A drone's battery hangs from an aluminium deck, and this part ties one side of the deck to the body. The same part, turned round, serves the other side. Origin at the body's centre, x outward, z up.

- Deck: underside at z = 7.5, M3 screws from above at x = 32, y = ±15.5.
- Body: flat inner wall at x = 36.2. M3 screws come through it at y = ±15.5, z = -15.3, with tips at x = 32.9.
- On one side only, a battery socket: flange top at z = -17.5, M3 screws from below at x = 25.5, y = ±11.5.
- The battery fills the space inside x = 19.
- Loads: 75 N down from the deck in a crash; 40 N down when the plug is pulled.
- 600 a year, no tooling.

Screws arrive from three directions, so a bent plate would need extra tabs and folds. Sintered PA12 takes an insert wherever one is wanted and needs no tool.

Two legs, 8 mm wide and 4.6 thick, run straight from the body's screws up to blocks under the deck. Each carries 37.5 N; with the 1.7 mm offset between leg and deck screw that makes about 3 MPa, and at most 7 MPa beside the 4 mm insert bore. A bar 2 mm thick joins the legs, so the part goes in as one.

Two feet reach inward to the socket's screws. A 40 N pull puts 20 N on each, 5.9 mm from the leg. The root is 6.5 mm wide and 6 high, but the 4 mm bore for the body's insert runs into it; what is left takes about 4.4 MPa. The feet stay outside x = 22, clear of the battery.

The outer faces keep 0.2 mm from the wall, so the carrier slides in. Having the feet on both brackets saves a second part.

The part in CadQuery (millimetres):

```python
"""Carrier bracket. Two legs and a bar that tie the deck to the lower flank screws. The right one carries the battery's socket on its two feet."""

import cadquery as cq

BALL_R = 49.5
HATCH_Z = -21.5
MOUTH_R, MOUTH_FLAT = 41, 36.2
FIT, LEAD_IN = 0.2, 0.5  # play on each side at a printed face, and the chamfer that finds it
FLANK_Y = 15.5
FLANK_Z = 15.3
LUG_W, LUG_T = 8, 4.6
LUG_FACE = MOUTH_FLAT - FIT
INSERT_D = 4
INSERT_L = 4
DECK_Z = 7.5
DECK_SCREW_X = 32
XT60_X = 25.5
XT60_Z = HATCH_Z - 1  # the socket's mouth: the plug's whole grip stands out of the hatch
XT60_FLANGE_UP = 5
XT60_HOLES = 23
DOWN = (True, True, False)
SIDES = (1, -1)
SOCKET_SCREWS = [(XT60_X, i * XT60_HOLES / 2) for i in SIDES]
DECK_SCREWS = [(DECK_SCREW_X, i * FLANK_Y) for i in SIDES]
LOWER_FLANKS = [(i * FLANK_Y, -FLANK_Z) for i in SIDES]


def lugs(reach):
    """The two tongues on the flank, their bores cut later; they run reach up to the blocks under the deck."""
    plane = cq.Workplane("YZ", origin=(LUG_FACE - LUG_T, 0, 0))
    tongues = plane.pushPoints([(y, z + reach / 2) for y, z in LOWER_FLANKS]).rect(LUG_W, reach).extrude(LUG_T)
    tips = plane.pushPoints(LOWER_FLANKS).circle(LUG_W / 2).extrude(LUG_T)
    lead_in = (
        cq.Workplane("XY")
        .box(2 * LEAD_IN, 2 * FLANK_Y + LUG_W, 2 * LEAD_IN)
        .rotate((0, 0, 0), (0, 1, 0), 45)
        .translate((LUG_FACE, 0, -FLANK_Z - LUG_W / 2))
    )
    return tongues.union(tips).cut(lead_in)


leg = 2 * (LUG_FACE - DECK_SCREW_X)
blocks = cq.Workplane("XY", origin=(0, 0, DECK_Z - 6)).pushPoints(DECK_SCREWS).box(leg, 7, 6, centered=DOWN)
bar = cq.Workplane("XY", origin=(LUG_FACE - 1, 0, DECK_Z - 5)).box(2, 2 * FLANK_Y, 5, centered=DOWN)

arm = LUG_FACE - LUG_T + 1 - XT60_X
feet = (
    cq.Workplane("XY", origin=(XT60_X, XT60_HOLES / 2, XT60_Z + XT60_FLANGE_UP))
    .circle(INSERT_D / 2 + 1.5)
    .extrude(INSERT_L + 2)
    .polyline([(0, -3), (arm, 0.5), (arm, 7), (0, 3)])
    .close()
    .extrude(INSERT_L + 2)
    .mirror("XZ", union=True)
)

mouth = cq.Workplane("XY").circle(MOUTH_R - FIT).extrude(BALL_R, both=True)

socket_bores = (
    cq.Workplane("XY", origin=(0, 0, XT60_Z + XT60_FLANGE_UP))
    .pushPoints(SOCKET_SCREWS)
    .circle(INSERT_D / 2)
    .extrude(INSERT_L + 2)
)
deck_bores = (
    cq.Workplane("XY", origin=(0, 0, DECK_Z))
    .pushPoints(DECK_SCREWS)
    .circle(INSERT_D / 2)
    .extrude(-INSERT_L - 1.2)
)
flank_bores = (
    cq.Workplane("YZ", origin=(LUG_FACE - INSERT_L - 1, 0, 0))
    .pushPoints(LOWER_FLANKS)
    .circle(INSERT_D / 2)
    .extrude(INSERT_L + 2)
)

result = (
    blocks.union(lugs(FLANK_Z + DECK_Z - 1))
    .union(bar)
    .union(feet)
    .intersect(mouth)
    .cut(socket_bores)
    .cut(deck_bores)
    .cut(flank_bores)
)
```
